Design the middle of a two-armed spray bar. It takes water at 276 bar and 15 L/min from a hollow shaft and splits it between two arms.

Heights are down from the shaft's shoulder, which is 14.8 mm across. Below it the shaft has an M12 x 1 thread and ends at 11.5 mm, with a 5 mm bore. A copper ring, 12.2 x 15.9 x 1.5 mm, seals against the shoulder.

The arms are stainless 304 tubes, 12 mm outside and 8 mm inside, opposite each other with their axis at 12.5 mm. Their inner ends lie 10 mm from the shaft's axis. Each arm pulls outward with 1.5 kN at 2,000 rpm, and the water adds 3.2 kN.

The blocks at the arms' far ends have flat backs 12 mm above the tubes' axis. The whole bar should lie flat on a table when it is joined. 100 a year.

The tubes are 304, so I make the hub of the same steel and weld them in. A block of 36 x 22 x 22 mm, milled from bar, is easy to clamp and has flat faces to measure from.

Its top face lies 12 mm above the tubes' axis, in one plane with the end blocks' backs. Clamped on a table, the bar is straight before it is welded.

Each tube sits 8 mm deep in a 12.1 mm socket, whose mouth widens to 13 mm for the weld. Around the tube's 63 mm² section the pull of 4.7 kN makes 75 MPa. The weld carries that pull too. Filled flush, the mouth is only 0.45 mm deep, and its 17 mm² would see 280 MPa, over the 205 MPa at which 304 yields. So the weld is built up to a fillet with 2.5 mm legs all round: its 1.77 mm throat has 67 mm², which makes 70 MPa.

The M12 port has a recess 16 mm wide and 1 mm deep. It centres the copper ring and leaves it 0.5 mm proud, so the ring takes the clamp.

Two 4 mm waterways lead to the arms, 2 mm below the tubes' axis. There they clear the shaft's tip by 1 mm. Water runs in them at 10 m/s.

The part in CadQuery (millimetres):

```python
"""Bar hub, drawn upside down: z points down in use, and the origin lies where the shaft's axis meets the tubes'. The shaft's shoulder is at z = -12.5."""

import cadquery as cq

M12 = (12, 1)
HUB_SEAL_SEAT = 16
HUB_SEAL_DEEP = 1
PORT_FACE, PORT_FLOOR, CROSS_WATERWAY, CROSS_WATERWAY_Z = 12, 4, 4, 2
TUBE_SOCKET = 12.1
SOCKET_DEEP = 8
SOCKET_MOUTH = 13
TUBE_SEAT = 10
BAR_HUB_W = 22

SOCKET_FACE = TUBE_SEAT + SOCKET_DEEP

waterway = (
    cq.Workplane("YZ", origin=(0, 0, CROSS_WATERWAY_Z))
    .circle(CROSS_WATERWAY / 2)
    .extrude(TUBE_SEAT + 1, both=True)
)

hub = (
    cq.Workplane("XY", origin=(0, 0, -PORT_FACE))
    .box(2 * SOCKET_FACE, BAR_HUB_W, BAR_HUB_W, centered=(True, True, False))
    .faces("<Z")
    .workplane(origin=(0, 0, 0))
    .cboreHole(M12[0], HUB_SEAL_SEAT, HUB_SEAL_DEEP, depth=PORT_FACE + PORT_FLOOR)
    .faces(">X")
    .workplane(origin=(0, 0, 0))
    .hole(TUBE_SOCKET, SOCKET_DEEP)
    .faces("<X")
    .workplane(origin=(0, 0, 0))
    .hole(TUBE_SOCKET, SOCKET_DEEP)
    .faces("<X or >X")
    .edges("%CIRCLE")
    .chamfer((SOCKET_MOUTH - TUBE_SOCKET) / 2)
    .cut(waterway)
)

result = hub
```
